Each of a robot's three large servomotors needs a sealed room on its back, in which its cables meet its terminals. The motor is 134 mm square. From its axis, the rear face has two M5 threads 35 mm to either side, and a terminal block of 20 x 42 mm that stands 28 mm high. The block's middle lies 2 mm off the axis, away from the cables, and the plugs go into the side that faces them. One 9 mm power cable and a pair of 3.8 mm signal cables come up beside the motor, parallel to its axis. They enter through two M20 x 1.5 glands, 24 mm across flats. A flat lid on a foam gasket closes the room from behind. Liquid sealant closes the joint between box and motor, and thread locker seals the glands' threads. Foundry dust, spray and IP67 apply, and the box turns with the robot. With three per robot, 900 are made a year.

The cables arrive beside the motor, so the box has to overhang it on one side. I cast it in aluminium A356 in sand, rim down: 900 a year keep a pattern busy without the outlay for a die. Walls and floor are 6 mm, with 1.5° of draft. The lid's posts and the hole in the floor have the same draft, as straight ones would tear the sand: the posts grow from 14 mm at the rim to 15.6 mm at the floor, and the hole from 52 mm at the motor to 52.3 mm inside.

A 52 mm hole in the floor lets the terminal block through, and two screws beside it hold the box to the motor. The depth of 36 mm leaves 8 mm over the block for cores; the plugs lie beside it, in the open room toward the glands.

The two gland threads go through the overhanging floor, 100 mm to one side of the motor's axis and 30 mm apart. The gland hexagons then clear the motor's side by 19 mm and each other by at least 2 mm. The rim is milled flat for the gasket, and the six posts inside it take the lid's M4 screws.

CAD program (CadQuery, mm):

```python
"""Motor box."""

import math
import cadquery as cq

STOCK = 3
DRAFT = 1.5
RELIEF = 2
PITCH = {4: 0.7}
CLEARANCE = {5: 5.5}
MOTOR_REAR_SCREWS = [(0, 35), (0, -35)]
TERMINAL_HOLE = 52
MOTOR_BOX = [(-68, -44, 20), (-36, -68, 20), (45, -82, 60), (132, -72, 20), (132, 22, 20), (104, 54, 20), (-36, 68, 20), (-68, 42, 20)]
MOTOR_BOX_SCREWS = [(-58, -38), (-58, 36), (45, -72), (120, -61), (120, 20), (40, 51)]
MOTOR_BOX_DEPTH, BOX_WALL, MOTOR_GLANDS = 36, 6, [(100, -44), (100, -14)]


def rounded(corners):
    """A polygon of corners (x, y, radius)."""
    points = [(x, y) for x, y, _ in corners]
    sketch = cq.Sketch().polygon(points + points[:1])
    for x, y, radius in corners:
        sketch = sketch.reset().vertices(cq.selectors.NearestToPointSelector((x, y, 0))).fillet(radius)
    return sketch.reset().wires().val()


def slab(outline, z0, z1, edge):
    """A cast body that narrows from z0 down to z1, where its edge is rounded."""
    return (
        cq.Workplane("XY", origin=(0, 0, z0))
        .add(outline.moved(cq.Location((0, 0, z0))))
        .toPending()
        .extrude(z1 - z0, taper=DRAFT)
        .faces("<Z")
        .edges()
        .fillet(edge)
    )


def tapped(d, depth):
    """A tapped hole below the origin, with its pilot and drill point."""
    pilot = round(d - PITCH[d] + 0.01, 1)
    drilled = depth + 2.5 * PITCH[d]
    point = pilot / 2 / math.tan(math.radians(59))
    return (
        cq.Workplane("XZ")
        .polyline([(0, 0), (d / 2, 0), (d / 2, -depth), (pilot / 2, -depth), (pilot / 2, -drilled), (0, -drilled - point)])
        .close()
        .revolve(360, (0, 0), (0, 1))
        .val()
    )


spread = 2 * math.tan(math.radians(DRAFT))  # what draft adds to a diameter for each mm of height
outline = rounded(MOTOR_BOX)

# posts, 14 across at the milled rim
posts = (
    cq.Workplane("XY")
    .pushPoints(MOTOR_BOX_SCREWS)
    .circle((14 + spread * MOTOR_BOX_DEPTH) / 2)
    .extrude(MOTOR_BOX_DEPTH + STOCK, taper=DRAFT)
)
room = slab(outline.offset2D(-BOX_WALL)[0], MOTOR_BOX_DEPTH + STOCK + 5, BOX_WALL, 3).cut(posts)

# narrowest at the motor
terminal = (
    cq.Workplane("XY", origin=(0, 0, BOX_WALL + 1))
    .circle((TERMINAL_HOLE + spread * (BOX_WALL + 1)) / 2)
    .extrude(-(BOX_WALL + 1 + RELIEF), taper=DRAFT)
)

# the milled rim
rim = cq.Workplane("XY", origin=(0, 0, MOTOR_BOX_DEPTH))
milled = rim.rect(400, 400).extrude(STOCK + 1)

lid_tap = tapped(4, 10)
lid_holes = rim.pushPoints(MOTOR_BOX_SCREWS).eachpoint(lambda loc: lid_tap.moved(loc), True)

result = (
    slab(outline, MOTOR_BOX_DEPTH + STOCK, 0, 4)
    .cut(room)
    .cut(terminal)
    .cut(milled)
    .cut(lid_holes)
    .copyWorkplane(cq.Workplane("XY", origin=(0, 0, MOTOR_BOX_DEPTH)))
    .pushPoints(MOTOR_REAR_SCREWS)
    .hole(CLEARANCE[5])
    .copyWorkplane(cq.Workplane("XY", origin=(0, 0, MOTOR_BOX_DEPTH)))
    .pushPoints(MOTOR_GLANDS)
    .hole(20)
)
```
